Users undo this fastener by hand each time they change the syringe on a pump. It joins the plunger to the drive arm and also acts as the plunger's pivot pin. The arm's front face is the datum: behind it lie a 5.03 mm hole 4 mm deep, then an M4 thread to 13.2 mm. The plunger's button is 6 mm thick with a 5 mm cross hole, and must keep 0.2 mm of float on each side when the fastener is tight. The button's load is 117 N, or 290 N in a stall, across the pin and 3.2 mm in front of the arm. Fingers tighten it to about 200 N mm; a seized one must yield to a key. The yearly number is 1,500, and cleaning fluids may splash it.

Tightening must not clamp the button, so the pin is a shouldered spacer. It is 10.4 mm long: 4 mm in the arm, 6 mm for the button and 0.4 mm of float. Its shoulder seats on the floor of the arm's hole before the head reaches the button.

The pin is 4.98 mm across and bends at the arm's face in a stall under 290 × 3.2 = 928 N mm, or 77 MPa. The M4 thread behind it, with a relief 3 mm across, only holds the shoulder down.

It is turned from 303 stainless, which stands splashes if they are wiped off, and blackened. The head is 11.5 mm long, with 8.5 mm of straight knurl at 9.5 mm diameter for the fingers. A 4 mm hexagon socket takes the key.

The model, in FreeCAD:

```python
"""Thumbscrew."""

import math
import FreeCAD as App
import Part
from FreeCAD import Vector

BREAK = 0.3  # chamfer on turned edges
BUTTON_T = 6
BUTTON_HOLE = 5
FLOAT = 0.2
THUMB_D, THUMB_L, THUMB_KNURL, THUMB_HEX, THUMB_HEX_DEPTH = 9.5, 11.5, 8.5, 4, 4
THUMB_NECK, THUMB_FLUTES = 8.8, (28, 0.3)  # count, depth
THUMB_SEAT, THUMB_M, THUMB_THREAD, THUMB_RELIEF = 4, 4, 8, (3, 1.8)  # the pin bears so deep in the arm, and spares the thread
THUMB_PIN, THUMB_PIN_L = BUTTON_HOLE - 0.02, THUMB_SEAT + BUTTON_T + 2 * FLOAT


def prism(points, height):
    """Extrudes a closed outline along z."""
    return Part.Face(Part.makePolygon(points + points[:1])).extrude(Vector(0, 0, height))


def turned(*profile):
    """Revolves (diameter, z) points about z."""
    points = [Vector(d / 2, 0, z) for d, z in profile]
    face = Part.Face(Part.makePolygon(points + points[:1]))
    return face.revolve(Vector(0, 0, 0), Vector(0, 0, 1), 360)


def knurl(body, d, count, depth, z0, z1):
    """Straight vee grooves round the body."""
    r = d / 2
    groove = prism([Vector(r - depth, 0, z0), Vector(r, -depth, z0), Vector(r + depth, 0, z0), Vector(r, depth, z0)], z1 - z0)
    return body.cut([groove.rotated(Vector(0, 0, 0), Vector(0, 0, 1), i * 360 / count) for i in range(count)])


def thumbscrew_head():
    knurled = THUMB_PIN_L + THUMB_L - THUMB_KNURL
    return [(THUMB_NECK - 2 * BREAK, THUMB_PIN_L), (THUMB_NECK, THUMB_PIN_L + BREAK), (THUMB_NECK, knurled - BREAK), (THUMB_D, knurled)]


d, (neck, relief), pin = THUMB_D, THUMB_RELIEF, THUMB_PIN_L
top = pin + THUMB_L

# z = 0 at the shoulder that seats in the arm
screw = turned((0, -THUMB_THREAD), (neck, -THUMB_THREAD), (THUMB_M, 0.5 - THUMB_THREAD), (THUMB_M, -relief), (neck, -relief), (neck, 0),
               (THUMB_PIN - 0.3, 0), (THUMB_PIN, 0.3), (THUMB_PIN, pin), *thumbscrew_head(), (d, top - 0.4),
               (d - 0.8, top), (0, top))

corner = THUMB_HEX / 2 / math.cos(math.radians(30))
hexagon = [Vector(corner * math.cos(math.radians(a)), corner * math.sin(math.radians(a)), top) for a in range(0, 360, 60)]
screw = screw.cut(prism(hexagon, -THUMB_HEX_DEPTH))
screw = knurl(screw, d, *THUMB_FLUTES, top - THUMB_KNURL - BREAK, top)
screw = screw.cut(Part.makeCylinder(THUMB_HEX / 2 - 0.01, THUMB_HEX_DEPTH + 1, Vector(0, 0, top - THUMB_HEX_DEPTH - 1)))

result = screw
Part.show(result)
```
